A walking toy has one of these at each end of its drive shaft: 200,000 a year. It turns at 87 rpm and swings an arm lever and a leg lever.

Distances are along the shaft from the toy's mid-plane. The shaft is a 3 mm hexagon that ends at 17.3 mm. A 6 mm E-clip, 0.6 mm thick, holds the part with its inner face at 15.75. The gearbox offers a greased 8.2 mm bearing from 11.1 to its outer face at 14.0. At one end of the shaft, a 7.6 mm coil spring pushes outward with up to 14 N from 10.0. The arm lever lies from 18.4 to 20.4 and the leg lever from 22.5 to 25.3. Both have 4.25 mm slots and must be driven on a 9 mm radius.

The drive slips at 0.13 N m. A child forcing a foot at the end of its stride can put up to 85 N on the leg lever's contact, less what the leg's own stop takes. That stop acts only on a foot forced outward, past the end of the stride.

Acetal slides well on greased plastic and moulds accurately, so hub, disc and pin can be one piece that is journal, crank and driver at once.

The 8 mm hub runs in the gearbox with 0.2 mm of play and takes the spring on its end. The hexagon goes right through. The disc is 24.4 mm across and 3.1 mm thick, and ends at 17.4, which leaves 1 mm to the arm lever. The clip is sunk in a 6.4 mm slot that runs out opposite the pin, so it can be pushed on sideways.

The 5 mm pin reaches through the arm lever and into the leg lever, to 25.0, and has a 0.6 mm fillet at its root. With the drive slipping at mid-stride it carries 130/9 = 14 N, or 7.5 MPa at 6.35 mm from the disc. The forced foot sets its size. Against a foot forced back toward mid-stride there is no stop, and near the dead centre the drive can't slip, so the pin takes the whole 85 N. That bends it with 85 x 6.35 = 540 N mm, or 44 MPa, against acetal's strength of about 65. A 4 mm pin, which would suit the levers' 4.25 mm slots, would take 86 MPa and be too weak by a third. A foot forced outward puts no more than the same 85 N on the pin, even if the leg's stop takes nothing, so the pin doesn't rely on that stop.

The designers of both levers are asked to widen the slots to 5.25 mm. The leg lever's tip should stay no wider than it is, since it swings close to the torso's waist.

The model, in FreeCAD:

```python
"""Crank. Its hub is the crankshaft's journal; its pin works the shoulder lever and the leg lever. Its clip goes in along the slot in its face."""

import math
import FreeCAD as App
import Part
from FreeCAD import Vector

FINE = 0.6
LEAD_IN = 0.3
LEG_X = 28.5
THROW = 9
CRANK_PIN = 5  # a forced foot would break a pin of 4
LEVER_T = 2.8
LEG_LEVER_U = -6
HEX_AF = 3
CRANK_HUB, CRANK_HUB_X, CRANK_X, CRANK_T = 8, 10, 14.3, 3.1
CLIP_D = 6
CLIP_X = 15.75


def pins(places, d, start, end, draft):
    """Round posts or holes along X: d across at start, and wider toward end by the draft."""
    length = abs(end - start)
    far = d / 2 + length * math.tan(math.radians(draft))
    axis = Vector(math.copysign(1, end - start), 0, 0)
    seats = [Vector(start, y, z) for y, z in places]
    return [Part.makeCone(d / 2, far, length, seat, axis) if draft else Part.makeCylinder(d / 2, length, seat, axis) for seat in seats]


GEAR_AXIS = [(0, 0)]


def hexagon(x, af):
    radius = af / 2 / math.cos(math.radians(30))
    corners = [Vector(x, radius * math.cos(math.radians(60 * i)), radius * math.sin(math.radians(60 * i))) for i in range(6)]
    return Part.Face(Part.makePolygon(corners + corners[:1]))


face = CRANK_X + CRANK_T
pin_end = LEG_X + LEG_LEVER_U + LEVER_T - 0.3
disc = pins(GEAR_AXIS, 2 * THROW + CRANK_PIN + 1.4, CRANK_X, face, 0)
hub = pins(GEAR_AXIS, CRANK_HUB, CRANK_X, CRANK_HUB_X, -FINE)
pin = pins([(THROW, 0)], CRANK_PIN, face, pin_end, -0.1)
crank = disc[0].multiFuse(hub + pin).removeSplitter()

ends = [e for e in crank.Edges if min(abs(e.CenterOfMass.x - CRANK_HUB_X), abs(e.CenterOfMass.x - pin_end)) < 0.01]
crank = crank.makeChamfer(LEAD_IN, ends)
root = [e for e in crank.Edges if isinstance(e.Curve, Part.Circle) and (e.CenterOfMass - Vector(face, THROW, 0)).Length < 0.01]
crank = crank.makeFillet(0.6, root)

r = (CLIP_D + 0.4) / 2
top, bottom = Vector(CLIP_X, 0, r), Vector(CLIP_X, 0, -r)
slot = Part.Wire([
    Part.Arc(bottom, Vector(CLIP_X, r, 0), top).toShape(),
    Part.LineSegment(top, Vector(CLIP_X, -2 * THROW, r)).toShape(),
    Part.LineSegment(Vector(CLIP_X, -2 * THROW, r), Vector(CLIP_X, -2 * THROW, -r)).toShape(),
    Part.LineSegment(Vector(CLIP_X, -2 * THROW, -r), bottom).toShape(),
])
crank = crank.cut(Part.Face(slot).extrude(Vector(CRANK_T, 0, 0)))
crank = crank.cut(hexagon(face, HEX_AF).extrude(Vector(-9, 0, 0)))

result = crank.removeSplitter()
Part.show(result)
```
